Owners open this closure by hand each time they fill a robot's water tank, and it must stay tight when the full tank is tipped. The neck is a slot 38 × 17 mm, 8 deep, narrowing by half a degree, under a recess 43 × 22 and 1.8 deep in the tank's top; two 3 mm air slots in the neck's long sides, from 3.6 to 8 below the top, must be covered as well. From the neck's middle, a finger dish 22 × 14 and 6 deep is centred 34 mm along the slot and 2 aside, a channel 9.6 wide and 1.8 deep runs from the recess into the dish along the dish's centre line, the robot's roof passes 0.5 above the tank's top, and 500,000 are needed each year.

A soft plug seals by its own squeeze, without thread or separate ring. I press it in silicone, which stays elastic in water.

The body is 38.6 × 17.6, so it is squeezed by 0.3 all round, and it follows the neck's half-degree taper. It reaches 13 down, 5 past the neck, and so covers the air slots fully. Its lower edge is rounded by 3 to find the slot.

A solid plug would be hard to push in. I hollow it from above, leaving walls of 2.4 to 2.8 and a floor of 2.5, so that the sides can give.

The flange is 42.4 × 21.4 and 1.7 thick. It rests in the recess with its top 0.1 below the tank's, clear of the robot's roof. A 9 mm wide tab runs out 33 from the middle, over the dish, where a fingertip can lift it.

The part in CadQuery (millimetres):

```python
"""Fill plug, in the robot's coordinates: the tank's top is at z = 54, the neck's middle at x = -120, y = -101, and the slot is turned by -52 degrees."""

import cadquery as cq

TANK_Z = (15, 54)
FILLER, FILLER_TURN, FILLER_SIZE, FILLER_DEPTH = (-120, -101), -52, (38, 17), 13
DISH = (-34, -2)
PULL_TAB = (-33, 9)


def filler(z, grow=0):
    return cq.Workplane("XY", origin=(0, 0, z)).slot2D(FILLER_SIZE[0] + 2 * grow, FILLER_SIZE[1] + 2 * grow)


def pull_tab(z, height):
    end, width = PULL_TAB
    inner = -FILLER_SIZE[0] / 2 + 2
    return (
        cq.Workplane("XY", origin=((end + inner) / 2, DISH[1], z))
        .rect(inner - end, width)
        .extrude(height)
        .edges("|Z")
        .fillet(2)
    )


top = TANK_Z[1]
flange = filler(top - 1.8, 2.2).extrude(1.7).union(pull_tab(top - 1.8, 1.7))
plug = filler(top - 1.8, 0.3).extrude(-(FILLER_DEPTH - 1.8), taper=0.5).faces("<Z").edges().fillet(3)
pocket = filler(top, -2).extrude(-(FILLER_DEPTH - 2.5), taper=3)

result = (
    flange.union(plug)
    .cut(pocket)
    .rotate((0, 0, 0), (0, 0, 1), FILLER_TURN)
    .translate((*FILLER, 0))
)
```
